A laser cutter's frame has two side beams, each with a rail beam on top. Design the plate that closes each end of such a pair. Measure x from the machine's middle, z from the floor (mm).
- Side beam: x 630 to 880, z 190 to 490. Rail beam: x 725 to 875, z 490 to 580.
- A bellows 176 wide, middle at x 807.5, rests its 10 deep tab on the plate's top edge at z 645. M4 screws at x 757.5 and 857.5 enter by 8.
- Rear cover or cabinet: M6 screws enter by 8 to 10 at x 958, z 413, 470, 570; x 792, z 328, 510. Load: at most 1 kN, 145 in front.
- Side covers limit it to x 970, and to z 600 beyond x 903.
- Cables pass beyond x 890, below z 321.
- One design for all four corners: 800 a year.

This plate is a lid for two tubes and a bracket for two neighbours, so I cut it flat from S235 plate by laser.

It is 10 mm thick. That gives the bellows' tab its full seat, leaves 3 mm of steel on each side of the M4 holes in the top edge, and gives the M6 screws at least eight threads. The cabinet's 1 kN, 145 mm in front, pulls the top screw with at most 1000 × 145 / 242 = 600 N.

The top narrows to the bellows' 176 mm. A wing reaches x 968 for the three outer screws and ends at z 595, 5 mm under the cover's ledge. Its lower edge slants up from z 320 to z 390, which leaves the cables their way.

The M6 holes go right through, so the same plate turns over for left and right. All threads are tapped in a jig on the welded frame, because holes made earlier would shift with the weld.

CAD program (build123d, mm):

```python
"""End plate. Closes both beams, and carries the end of a bellows and the rear cover or the cabinet.
Here x = 0 is the bellows' middle, 807.5 from the machine's middle, and y = 0 the middle of the plate's thickness; z is measured from the floor."""

import math
from collections import namedtuple
from build123d import *

Screws = namedtuple("Screws", "kind d length way points")
BUTTON = "ISO7380"
RIGHT = (1, 0, 0)
FRONT = (0, 1, 0)
UP = (0, 0, 1)
CUT = Mode.SUBTRACT
HERE = Location()
PITCH = {2: 0.4, 3: 0.5, 4: 0.7, 5: 0.8, 6: 1, 8: 1.25, 10: 1.5, 20: 2.5}


def spaced(count, pitch, middle=0):
    return [middle + pitch * (k - (count - 1) / 2) for k in range(count)]


def facing(point, way):
    return Plane(point, z_dir=way).location


TABLE_Z = 650
SHEET = 2
DECK_Z, BED_IN, END_PLATE = 490, 630, 10
BED_Z = 190
BED_OUT = 880
BELLOWS_FRAME = 2
Y_BELLOWS_X = 807.5
Y_BELLOWS_W = 176
Y_BELLOWS_Z = TABLE_Z - 3
TAB_SCREWS = Screws(BUTTON, 4, 10, UP, [(x, 0, 0) for x in spaced(2, 100)])
FIXINGS = [(958, 570), (958, 470), (958, 413), (792, 510), (792, 328)]
COVER_POST = 90
COVER_X = BED_OUT + COVER_POST + SHEET


def rod(d, length, *starts, way=UP, mode=Mode.ADD):
    with Locations(*[facing(start, way) for start in starts or [(0, 0, 0)]]):
        Cylinder(d / 2, length, align=(Align.CENTER, Align.CENTER, Align.MIN), mode=mode)


def outline(points):
    """A sketch through corners (u, v) or (u, v, radius)."""
    if sum(a[0] * b[1] - b[0] * a[1] for a, b in zip(points, points[1:] + points[:1])) < 0:
        points = points[::-1]
    with BuildSketch() as sketch:
        Polygon(*[p[:2] for p in points], align=None)
        for radius in sorted({p[2] for p in points if len(p) > 2 and p[2]}):
            rounded = [p[:2] for p in points if p[2:] == (radius,)]
            fillet([v for v in sketch.vertices() if any(math.dist((v.X, v.Y), p) < 0.001 for p in rounded)], radius)
    return sketch.sketch


def prism(axis, start, end, *outlines, mode=Mode.ADD):
    """Extrudes outlines along an axis; they are drawn in (y, z), (x, z) or (x, y)."""
    plane, way = {"x": (Plane.YZ.offset(start), RIGHT), "y": (Plane.XZ.offset(-start), FRONT), "z": (Plane.XY.offset(start), UP)}[axis]
    extrude([plane * outline(points).face() for points in outlines], amount=end - start, dir=way, mode=mode)


def heads(rows, frames=(HERE,)):
    rows = [rows] if isinstance(rows, Screws) else rows
    return [frame * facing(point, row.way) for frame in frames for row in rows for point in row.points]


def drill(rows, frames, d, below, above=0):
    with Locations(*[head * Pos(0, 0, (above - below) / 2) for head in heads(rows, frames or (HERE,))]):
        Cylinder(d / 2, above + below, mode=CUT)


def tap(row, *frames):
    """Tapped holes for a row of screws, three pitches deeper than their tips."""
    drill(row, frames, row.d, row.length + 3 * PITCH[row.d])


inner, outer, edge, top = BED_IN - Y_BELLOWS_X, COVER_X - 4 - Y_BELLOWS_X, Y_BELLOWS_W / 2, Y_BELLOWS_Z - BELLOWS_FRAME
side = BED_OUT + 8 - Y_BELLOWS_X
with BuildPart() as plate:
    prism("y", -END_PLATE / 2, END_PLATE / 2, [(inner, BED_Z), (side, BED_Z), (side, 320), (outer, 390), (outer, 595), (edge, 595),
                                               (edge, top), (-edge, top), (-edge, DECK_Z), (inner, DECK_Z)])
    rod(6, END_PLATE, *[(x - Y_BELLOWS_X, -END_PLATE / 2, z) for x, z in FIXINGS], way=FRONT, mode=CUT)
    tap(TAB_SCREWS, Pos(0, 0, Y_BELLOWS_Z))

result = plate.part
```
